The housing over a robot vacuum's brush roller must let the roller follow the floor and lead its dirt to the bin. Datum: middle of the roller's axis; x rearward, y right, z up, in mm. The roller is 36 across and 144 long. A bearing cap, 14 wide, fills y -75 to -82; a hexagonal drive spigot leaves at the right. A gearcase with its motor screws to a face at y 75.6, with two 2.2 thread-forming screws at x -24.8, z 0.2 and x 1.6, z 24.7. The housing tilts 2.8 degrees down and 4 up about (24.5, 17), in 4.25 wide slots at y ±91. Two 4.6 posts at x -30, y -55 and 15, each with a shoulder at z -0.9 and a washer at z 8.1, limit the tilt. A foam gasket round a 76 × 16 opening at x 26, z 9 to 25 receives the air. A removable guard hooks in at x -24, y ±35.5 and latches at x 33.5, y ±50. Suction is 2,400 Pa and roller torque peaks at 0.09 N m. 60,000 a year.

One ABS moulding carries every interface, so roller, duct and gearcase stay aligned while the whole head tilts. The tunnel has a radius of 18.7 mm, which leaves the roller 0.7 mm, and walls of about 1.8 mm. Low weight matters little here: the head's own weight is what holds the roller down.

Trunnions of 4 mm stand on a braced beam, level with the duct. As the pivot is close to the mouth, tilting barely moves the mouth, and its narrow rim only rocks in the foam.

Two lugs with 5.3 mm wide slots slide on the posts and set the ends of the tilt. Loops at the front take the guard's tongues, and keepers at the back take its latch. The left end has a pocket for the bearing cap, and the right a notch for the spigot, both open below so that the roller's left end swings down and the spigot then draws out of the gearcase. Slides form the duct and the gearcase's screw holes; the rest draws vertically.

CAD program (build123d, mm):

```python
"""Roller housing. The brief's datum, the middle of the roller's axis, lies at x 18.5, y 0, z 18 here."""

import math
from build123d import *

SIDES = (-1, 1)
WALL = 2
THIN = 1.6
DRAFT = 0.6
CORNER_R = WALL / 2
THIN_R = THIN / 2
BAY_Y = 94
SMALL = (2.2, 6.5)
PILOT = {2: 1.6, 2.2: 1.8, 2.6: 2.1, 2.9: 2.4}
BOSS = {2: 4, 2.2: 4.6, 2.6: 5.4, 2.9: 6}
ROLLER_X = 18.5
ROLLER_Z = 18
TUNNEL_R, TUNNEL_Y, TUNNEL_FOOT, HEAD_Y, HEAD_ANGLE = 18.7, 73.9, 8.6, 75.6, 47
HEAD_PIVOT = (43, 35)
TRUNNION_D = 4
CRADLE_Y = 91.1
CRADLE_T = 2.8
HEAD_EARS = [(17, s * 18) for s in SIDES]
HEAD_LUGS = [(-11.5, -55), (-11.5, 15)]
HEAD_LUG_Z = 20
MOUTH_Y = 38
MOUTH_Z = (27, 43)
DUCT_END = 44.6
GUARD_X = (-5.3, 60.2)
LOOP_Z, KEEPER_X, KEEPER_Y, KEEPER_Z = 16.5, 52, (47.6, 53.6), 12  # the housing's loops for the guard's tongues, and keepers for its latch
LATCH_Y = 35.5
LATCH_TOP = 16


def outline(points, r=0):
    with BuildSketch() as sketch:
        add(Face(Wire.make_polygon(points)))
        if r:
            fillet(sketch.vertices(), r)
    return sketch.sketch


def box(x0, x1, y0, y1, r=0):
    return outline([(x0, y0), (x1, y0), (x1, y1), (x0, y1)], r)


def boxes(places, length, width, r=0):
    with BuildSketch() as sketch:
        with Locations(*places):
            add(box(-length / 2, length / 2, -width / 2, width / 2, r))
    return sketch.sketch


def discs(places, d):
    with BuildSketch() as sketch:
        with Locations(*places):
            Circle(d / 2)
    return sketch.sketch


def disc(d, at=(0, 0)):
    return discs([at], d)


def slots(places, span, d):
    with BuildSketch() as sketch:
        with Locations(*places):
            SlotCenterToCenter(span, d)
    return sketch.sketch


def combined(first, second, mode):
    with BuildSketch() as sketch:
        add(first)
        add(second, mode=mode)
    return sketch.sketch


def within(first, second):
    return combined(first, second, Mode.INTERSECT)


def without(first, second):
    return combined(first, second, Mode.SUBTRACT)


def both(shape):
    """An outline on the right, with its twin on the left."""
    return combined(shape, shape.mirror(Plane.XZ), Mode.ADD)


def prism(sketch, start, end, draft=DRAFT):
    """An extrusion that has the sketch's size at z = start and narrows toward z = end."""
    with BuildPart() as part:
        extrude(sketch, abs(end - start), dir=(0, 0, 1), taper=draft)
    return Pos(0, 0, start) * (part.part if end > start else part.part.mirror(Plane.XY))


def pad(sketch, start, end, draft=DRAFT):
    add(prism(sketch, start, end, draft))


def pocket(sketch, mouth, end, draft=DRAFT):
    add(prism(sketch, mouth, end, draft), mode=Mode.SUBTRACT)


def pilots(places, screw, mouth, end):
    return prism(discs(places, PILOT[screw[0]]), mouth, end)


def across(sketch, y0, y1):
    """An extrusion along y of a sketch in x and z."""
    with BuildPart() as part:
        extrude(Plane.XZ.offset(-y0) * sketch, y1 - y0, dir=(0, 1, 0))
    return part.part


def vault(x0, x1, y0, y1, foot, top, r):
    """A drafted block, rounded over its two top edges along y."""
    with BuildPart() as part:
        pad(box(x0, x1, y0, y1), foot, top)
        fillet(part.faces().sort_by(Axis.Z)[-1].edges().filter_by(Axis.Y), r)
    return part.part


def sharp_edges(part, outside=False):
    """The edges along which two faces meet in a sharp inside corner, or in an outside one."""
    sides, way = {}, 1 if outside else -1
    for face in part.faces():
        for edge in face.edges():
            sides.setdefault(edge, []).append((face.normal_at(edge @ 0.5), edge % 0.5))
    return ShapeList(edge for edge, ((normal, along), *others) in sides.items() if others and way * normal.cross(others[0][0]).dot(along) > 0.2)


def level_edges(edges, *heights):
    """Those edges that lie in a level plane at one of the heights."""
    return ShapeList(edge for edge in edges if any(all(abs((edge @ k).Z - z) < 0.01 for k in (0, 0.3, 1)) for z in heights))


def rounded_core(room, mouth, r=CORNER_R):
    """A room that is open at z = mouth, with its other corners rounded."""
    with BuildPart() as core:
        add(room)
        corners = sharp_edges(core.part, outside=True)
        fillet(corners - level_edges(corners, mouth), r)
    return core.part


def add_rooted(part, bodies, chosen=lambda edge: True, r=THIN_R):
    """Adds bodies to a part, and rounds the chosen ones of the inside corners that they make."""
    add(bodies)
    solids = [solid for body in bodies for solid in body.solids()]
    fillet([edge for edge in sharp_edges(part.part) if chosen(edge) and any(solid.is_inside(edge @ 0.5, 0.001) for solid in solids)], r)


def twins(solid):
    return [solid, solid.mirror(Plane.XZ)]


HEAD = Plane((ROLLER_X, HEAD_Y, ROLLER_Z), x_dir=(-math.cos(math.radians(HEAD_ANGLE)), 0, math.sin(math.radians(HEAD_ANGLE))), z_dir=(0, 1, 0))


def duct_outline():
    return within(box(ROLLER_X, DUCT_END, -MOUTH_Y - 2.1, MOUTH_Y + 2.1, WALL), box(0, DUCT_END - 2.5, -HEAD_Y, HEAD_Y))


def duct_core(length=5):
    """The air's way from the tunnel to the container."""
    plane = Plane((DUCT_END, 0, sum(MOUTH_Z) / 2), x_dir=(0, 1, 0), z_dir=(1, 0, 0))
    duct = prism(boxes([(0, 0)], 2 * MOUTH_Y + length / 48, MOUTH_Z[1] - MOUTH_Z[0] + length / 48, 2), length, ROLLER_X + 2 - DUCT_END)
    return plane * rounded_core(duct, length)


def spigot_notch():
    return vault(ROLLER_X - 4.5, ROLLER_X + 4.5, 0, 80, TUNNEL_FOOT, ROLLER_Z + 4.5, 4.2)


x, top, (pivot_x, pivot_z), beam_end = ROLLER_X, ROLLER_Z + TUNNEL_R, HEAD_PIVOT, CRADLE_Y - CRADLE_T / 2
ears = [HEAD.from_local_coords((*ear, 0)) for ear in HEAD_EARS]
with BuildPart() as housing:
    add(vault(x - TUNNEL_R - 1.9, x + TUNNEL_R + 1.9, -HEAD_Y, HEAD_Y, TUNNEL_FOOT, top + 1.8, TUNNEL_R + 1.4))
    add_rooted(housing, [vault(x - 9, x + 9, -84, -TUNNEL_Y, TUNNEL_FOOT, ROLLER_Z + 8.9, 8.5)])
    add_rooted(housing, [prism(duct_outline(), MOUTH_Z[0] - 2, MOUTH_Z[1] + 1.8)], lambda edge: edge.center().Z > MOUTH_Z[0], CORNER_R)
    add_rooted(housing, [prism(box(x, x + TUNNEL_R + 2.1, -MOUTH_Y - 3.3, MOUTH_Y + 3.3), MOUTH_Z[0] - 2, TUNNEL_FOOT)], lambda edge: edge.length > MOUTH_Y, CORNER_R)
    pad(box(DUCT_END - 3, DUCT_END + 0.1, -MOUTH_Y - 1.25, MOUTH_Y + 1.25), MOUTH_Z[0] - 1.1, MOUTH_Z[1] + 1.1)  # a narrow rim, which rocks lightly in the container's gasket
    for ear in ears:  # blocks for the gearcase's screws
        pad(box(ear.X - 2.5, max(ear.X + 2.5, 0), HEAD_Y - 8, HEAD_Y), min(ear.Z - 2.5, top - 2), ear.Z + 2.5)
    for lug_x, lug_y in HEAD_LUGS:
        pad(box(lug_x - 5.8, 1, lug_y - 4.6, lug_y + 4.6, 2), HEAD_LUG_Z, HEAD_LUG_Z + WALL, 0)
    pocket(slots(HEAD_LUGS, 2, BOSS[SMALL[0]] + 0.7), HEAD_LUG_Z, HEAD_LUG_Z + WALL, 0)
    # the beam with the trunnions, braced to the tunnel's ends
    pad(both(outline([(pivot_x - 3.4, MOUTH_Y), (pivot_x - 1.1, MOUTH_Y), (pivot_x + 1.2, beam_end), (pivot_x - 1.2, beam_end)])), pivot_z - 6, pivot_z + TRUNNION_D / 2)
    pad(both(box(x + 5, pivot_x, TUNNEL_Y - 0.8, HEAD_Y - 0.2)), ROLLER_Z, pivot_z + 1)
    add(twins(across(disc(TRUNNION_D, HEAD_PIVOT), beam_end - 4, BAY_Y - 0.7)))
    # loops for the guard's tongues, keepers for its latch
    loop = without(box(GUARD_X[0] - 4.2, 0.5, LATCH_Y - 9, LATCH_Y + 9, 1.5), box(GUARD_X[0] - 0.2, 1, LATCH_Y - 6.3, LATCH_Y + 6.3))
    pad(both(loop), LOOP_Z - THIN, LOOP_Z, 0)
    pad(both(box(x + TUNNEL_R + 1, KEEPER_X + 3, KEEPER_Y[1], KEEPER_Y[1] + 2.2)), TUNNEL_FOOT, LATCH_TOP)
    pad(both(box(x + TUNNEL_R + 1, pivot_x + 0.5, KEEPER_Y[1] + 0.1, KEEPER_Y[1] + 2.1)), LATCH_TOP - 1, pivot_z - 5)
    pad(both(box(KEEPER_X, KEEPER_X + 2.9, KEEPER_Y[0], KEEPER_Y[1] + 1)), TUNNEL_FOOT, KEEPER_Z)
    add(rounded_core(vault(x - TUNNEL_R - 0.1, x + TUNNEL_R + 0.1, -TUNNEL_Y, TUNNEL_Y, TUNNEL_FOOT, top, TUNNEL_R - 0.4), TUNNEL_FOOT), mode=Mode.SUBTRACT)
    add(vault(x - 7.2, x + 7.2, -82.2, 0, TUNNEL_FOOT, ROLLER_Z + 7.1, 6.9), mode=Mode.SUBTRACT)  # for the end cap
    add(vault(x - 2.2, x + 2.2, -82.8, 0, TUNNEL_FOOT, ROLLER_Z + 2, 1.5), mode=Mode.SUBTRACT)  # and the vestige of its gate
    add(spigot_notch(), mode=Mode.SUBTRACT)
    add(duct_core(), mode=Mode.SUBTRACT)
    add(HEAD * pilots(HEAD_EARS, SMALL, 0.2, -6.5), mode=Mode.SUBTRACT)

result = housing.part
```
